Bare or socked feet rest on the steel floor of a powered foot tray, and the floor needs a cushion. Between the tray's side walls it is 122 mm wide, with a 2 mm inside radius where the walls fold up. Measured from the ankle axis, the floor ends 213.5 mm ahead, and a separate heel cushion has its face 33 mm behind. The floor's top face is 80 mm below the axis, and an adult ankle sits some 75 to 80 mm above the sole, so thickness is limited. The patient can push with 200 N. The cushion must not creep, though the tray stands on end when the patient lies down. Indoor use, 2,000 a year.

Ankle height decides the thickness. With 4 mm of foam the sole lies 76 mm below the axis, inside the 75 to 80 mm range, and still doesn't feel the steel.

EVA foam suits skin contact and is cut with a steel-rule die, which is cheap at this number. Adhesive over the whole underside keeps it from creeping when the tray stands on end.

The pad is a plain rectangle, 239 by 118 mm, with 2 mm corners. The width stops 2 mm short of each wall, so the edges lie flat and don't ride up the bend. It starts at the heel cushion's face, leaving no gap under the heel, and ends 206 mm ahead of the axis. That keeps its front edge 7.5 mm back from the end of the tray, where it could otherwise be peeled up.

The model, in CadQuery:

```python
"""Sole pad."""

import cadquery as cq

SHEET = 2
THICK_SHEET = 3
STAND_W = 75
BUSH_FLANGE_T = 2
TRAY_GAP = 6
CALF_W = STAND_W - SHEET - BUSH_FLANGE_T
CALF_IN = CALF_W - SHEET
TRAY_W = CALF_IN - TRAY_GAP
TRAY_IN = TRAY_W - SHEET
SOLE_Z = -82
HEEL_X = 40
SOLE_PAD_T = 4
SOLE_PAD_FRONT = -206

rear, w = HEEL_X - THICK_SHEET - SOLE_PAD_T, TRAY_IN - SHEET
pad = (
    cq.Workplane("XY", origin=(SOLE_PAD_FRONT, 0, SOLE_Z + SHEET))
    .box(rear - SOLE_PAD_FRONT, 2 * w, SOLE_PAD_T, centered=(False, True, False))
    .edges("|Z")
    .fillet(2)
)

result = pad
```
